- The straight member between shoulder and elbow of a desktop robot arm. Datum: z = 0 on the shoulder axis; the elbow axis is at z 290.
- A socket at each end, 30.4 mm square, with floors at z 44 and 246 and mouths at z 70 and 220.
- M5 screws, 12 long, enter from both x sides at z 60 and 230. Their heads seat 20 from the centreline, and they need something to pull on.
- Tongues 8.0 wide reach 4.6 into the member: front and rear at the shoulder, front only at the elbow.
- Five flat leads, 4 x 1.4, run along the rear and should not stand proud.
- Bending: 22 N m at the shoulder. Every gram here loads the shoulder.
- 50 a year, indoors.

Stiffness for little mass, grooves for tongues and leads, and threads that can sit anywhere along two faces: a stock 30 x 30 aluminium extrusion with 8 mm slots offers all of these. It only has to be sawn, and is then anodised.

The length follows from the socket floors: 246 - 44 = 202 mm. The 30 mm square leaves 0.2 mm a side in the sockets for the scatter of both parts.

The slots are 8.2 wide at the mouth and 16.5 inside, so M5 hammer nuts hold behind their lips. They are 9.6 deep, which clears the 4.6 mm tongues and takes the five leads at the rear.

With a centre bore of 6.8 and four corner holes of 4.2, about 305 mm² of metal is left, or 166 g. The section modulus is near 1,850 mm³, so even the full 22 N m gives only 12 MPa.

The model, in FreeCAD:

```python
"""Upper arm profile. Here z = 0 is its shoulder end, which lies at z 44 from the shoulder axis."""

import FreeCAD as App
import Part
from FreeCAD import Vector

UPPER_ARM = 290  # shoulder axis to elbow axis
PROFILE, PROFILE_CORNER, PROFILE_BORE, CORNER_HOLE, CORNER_HOLE_AT = 30, 2, 6.8, 4.2, 11.6
SLOT_W, SLOT_LIP, SLOT_ROOM, SLOT_SIDE, SLOT_DEPTH = 8.2, 2.1, 16.5, 5.6, 9.6
SOCKET_FLOOR = 44

length = UPPER_ARM - 2 * SOCKET_FLOOR
face, neck = PROFILE / 2, SLOT_ROOM / 2 - SLOT_DEPTH + SLOT_SIDE

profile = Part.makeBox(PROFILE, PROFILE, length, Vector(-face, -face, 0))
profile = profile.makeFillet(PROFILE_CORNER, [e for e in profile.Edges if abs(e.CenterOfMass.z - length / 2) < 0.01])

half = [(face + 1, SLOT_W / 2), (face - SLOT_LIP, SLOT_W / 2), (face - SLOT_LIP, SLOT_ROOM / 2), (face - SLOT_SIDE, SLOT_ROOM / 2), (face - SLOT_DEPTH, neck)]
points = [Vector(x, y, 0) for x, y in half + [(x, -y) for x, y in half[::-1]]]
slot = Part.Face(Part.makePolygon(points + points[:1])).extrude(Vector(0, 0, length))

cuts = [slot.rotated(Vector(0, 0, 0), Vector(0, 0, 1), angle) for angle in (0, 90, 180, 270)]
cuts.append(Part.makeCylinder(PROFILE_BORE / 2, length))
for x in (-CORNER_HOLE_AT, CORNER_HOLE_AT):
    for y in (-CORNER_HOLE_AT, CORNER_HOLE_AT):
        cuts.append(Part.makeCylinder(CORNER_HOLE / 2, length, Vector(x, y, 0)))

result = profile.cut(cuts)
Part.show(result)
```
